This part closes the front of a small air cylinder and guides its piston rod. Measured from the cover's outer face, the cylinder's mouth is 17 mm in diameter for 3 mm, then narrows at 30 degrees to the axis to the 16 mm bore. A flat ring holds the cover from outside; an air port opens into the bore 13.7 mm in and must stay clear. The rod is 7.96 mm in diameter, strokes 30 mm and carries hardly any side load, because its far end floats. Seals are a U-ring of 8 x 12 x 3 mm, put in from outside, and an O-ring of 13.5 x 1.5 mm. Air reaches 7 bar and is dry; we need 3,000 a year.

The cover has to seal twice and keep the rod in line with the bore, so everything that must be concentric is turned in one chucking, from 6061-T6 bar, then anodised. With so little side load, the aluminium itself can be the rod's bearing. It is bored to 8 mm, which leaves 0.04 mm of clearance over a little more than 9 mm of length.

The U-ring's recess is 12 mm across and 3.5 mm deep, open to the outside, where the flat ring closes it. The O-ring's groove has a root of 13.6 mm. In a 16 mm bore that leaves 1.2 mm for a 1.5 mm cord, a squeeze of a fifth.

A 16.8 mm flange, 3 mm thick, runs into the 15.9 mm body through a 30 degree cone. This meets the cone in the mouth and stops the cover from going in too far. The total length is 13 mm, 0.7 mm short of the port.

The part in CadQuery (millimetres):

```python
"""Rod cover. Its outer face lies at z = 0."""

from math import radians, tan
import cadquery as cq

LEAD_IN = 0.3  # chamfer on mouths and ends
CONE_ANGLE = 30
FLANGE_D = 16.8  # passes the 17 mm mouth
ORING_ROOT_D = 13.6
ORING_GROOVE_W = 2
COVER_D, COVER_L, COVER_FLANGE, COVER_GROOVE_AT, COVER_BORE = 15.9, 13, 3, 8, 8
ROD_SEAL_D = 12
ROD_SEAL_SEAT = 3.5
COVER_CONE = (FLANGE_D - COVER_D) / 2 / tan(radians(CONE_ANGLE))

groove = (
    cq.Workplane("XY", origin=(0, 0, COVER_GROOVE_AT))
    .circle(COVER_D)
    .circle(ORING_ROOT_D / 2)
    .extrude(ORING_GROOVE_W)
)

cover = (
    cq.Workplane("XZ")
    .polyline([(0, 0), (FLANGE_D / 2, 0), (FLANGE_D / 2, COVER_FLANGE), (COVER_D / 2, COVER_FLANGE + COVER_CONE),
               (COVER_D / 2, COVER_L), (0, COVER_L)])
    .close()
    .revolve(360, (0, 0), (0, 1))
    .cut(groove)
    .faces("<Z")
    .workplane(origin=(0, 0, 0))
    .cboreHole(COVER_BORE, ROD_SEAL_D, ROD_SEAL_SEAT)
    .faces("<Z or >Z")
    .edges()
    .chamfer(LEAD_IN)
)

result = cover
```
